A 482 kg traction battery stands on rollers across a truck and must be kept from rolling out forward, both in braking and in a collision at 1 g, yet one person must be able to free it for service. Two upright cheeks, 20 mm thick, flank the battery with their middles 537 mm from the truck's centre line; each has an M10 thread in its front face, 700 mm above the floor. The battery's two steel pads end flush with those faces, 60 mm wide, centred 410 mm from the centre line and reaching from 630 to 770 mm in height; side panels limit the width to 1,094 mm, and the mast comes within 60 mm of the cheeks' faces. Sixty are needed a year.

A flat bar across both cheeks does this with two screws. It is laser-cut from 12 mm S355, 1,092 × 60 mm, and has an 11 mm hole over each thread. That leaves 1 mm between each end and its side panel. A bar of the full 1,094 mm would have no play, so that paint or a slightly long cut would jam it.

The pads sit close to the cheeks, so the bending stays small. At 1 g each pad pushes with 482 × 9.81 / 2 = 2.4 kN, 127 mm inside its screw. That is 300 N m on a section of 60 × 12² / 6 = 1,440 mm³, or 208 MPa, below the steel's 355 MPa yield.

The bar weighs about 6 kg, which one person can lift away. With its screw heads it takes less than 18 of the 60 mm in front of the cheeks. Corners are rounded to 5 mm, as it is handled at each battery service. The program draws the edges square, so they must be broken by 0.4 mm before painting.

CAD program (build123d, mm):

```python
"""Battery bar.

Origin on the truck's centre line, 700 mm above the floor, in the plane of the cheeks' front faces; z is up and the bar lies forward of them, toward -y.
"""

from build123d import *

SIDES = (1, -1)
CUT = Mode.SUBTRACT
PASS = {3: 3.4, 4: 4.5, 5: 5.5, 6: 6.6, 8: 9, 10: 11, 12: 13.5, 16: 17.5}
HALF = 550
PANEL_T, CHEEK_T = 3, 20
LINING = HALF - PANEL_T
BATTERY_BAR_T = 12
BATTERY_BAR_GAP = 1  # room at each end for paint and the cut's tolerance


def holes(d, points):
    with Locations(*[tuple(p) for p in points]):
        Circle(d / 2, mode=CUT)


CHEEK_X = LINING - CHEEK_T / 2

with BuildPart() as part:
    with BuildSketch(Plane.XZ):
        RectangleRounded(2 * (LINING - BATTERY_BAR_GAP), 60, 5)
        holes(PASS[10], [(s * CHEEK_X, 0) for s in SIDES])
    extrude(amount=BATTERY_BAR_T)

result = part.part
```
